Two hydraulic cylinders raise the arm of a welding positioner. Each rod's eye sits between two lugs under the arm; design that lug.

Datum is the pin's axis, with the arm's deck above.
- Pin: 50 mm. Rod eye: 60 wide, 100 across, with 3 free on each side.
- The deck's underside is 80 above the axis.
- Two cross plates stand 90 ahead of the axis and 90 behind it, and reach 100 down from the deck.
- A keeper locks the pin, with two M10 screws 35 above the axis and 35 to each side.
- One cylinder pushes with up to 152 kN. Its thrust leans forward from the deck's normal, by 19° with the arm low and 46° with it high.

The arm is welded, and its pin bores are finished afterwards. 120 a year.

Each lug takes half the thrust, 76 kN. In 25 mm S355 plate the pin presses with 76,000 / (25 x 50) = 61 MPa.

The leaning thrust shapes the foot. At 46°, 55 kN of it runs along the arm. The deck takes that in its own plane, through the weld at the root. But it acts 80 below the deck, and tips the lug with 55 x 0.08 = 4.4 kN m. The cross plates are stiff up and down, and 180 apart they hold that with 4.4 / 0.18 = 24 kN each. So the foot is 180 wide and fills the space between the cross plates. It is welded to the deck along its root and to a plate along 100 mm at each side.

Below the plates the outline runs tangentially into a 60 radius round the pin, which leaves 35 of metal around the bore.

The blank is plasma-cut. The bore is finished and the keeper's holes are tapped after welding, so weld shrinkage can't put the pins out of line. Every lug has both tapped holes, and one shape fits all four places.

The model, in FreeCAD:

```python
"""Lift lug."""

import math
import FreeCAD as App
import Part
from FreeCAD import Vector

ARM_DECK_V = 110
BULKHEAD_H = 100
BULKHEAD_GAP = 180
LIFT_PIN = (470, 30)
PIN_D = 50
LUG_T = 25
LUG_R = 60
KEEPER_SCREWS = [(-35, -35), (35, -35)]


def polar(radius, angle):
    return radius * math.cos(math.radians(angle)), radius * math.sin(math.radians(angle))


def heading(a, b):
    return math.degrees(math.atan2(b[1] - a[1], b[0] - a[0]))


def tangent(point, radius, side):
    """Where a line from the point touches a circle about the origin."""
    return polar(radius, heading((0, 0), point) + side * math.degrees(math.acos(radius / math.hypot(*point))))


def lug(outline, radius):
    """A cylinder's lug: its pin at the origin, its root toward -Y, tapped for the keeper."""
    points = [Vector(x, y, 0) for x, y in outline]
    sides = Part.makePolygon(points)
    crown = Part.Arc(points[-1], Vector(0, radius, 0), points[0]).toShape()
    plate = Part.Face(Part.Wire(sides.Edges + [crown])).extrude(Vector(0, 0, LUG_T))
    holes = [Part.makeCylinder(PIN_D / 2, LUG_T + 2, Vector(0, 0, -1))]
    for x, y in KEEPER_SCREWS:
        holes.append(Part.makeCylinder(10 / 2, LUG_T + 2, Vector(x, y, -1)))
    return plate.cut(holes)


half, root = BULKHEAD_GAP / 2, LIFT_PIN[1] - ARM_DECK_V
top = root + BULKHEAD_H

result = lug([tangent((-half, top), LUG_R, -1), (-half, top), (-half, root), (half, root), (half, top), tangent((half, top), LUG_R, 1)], LUG_R)
Part.show(result)
```
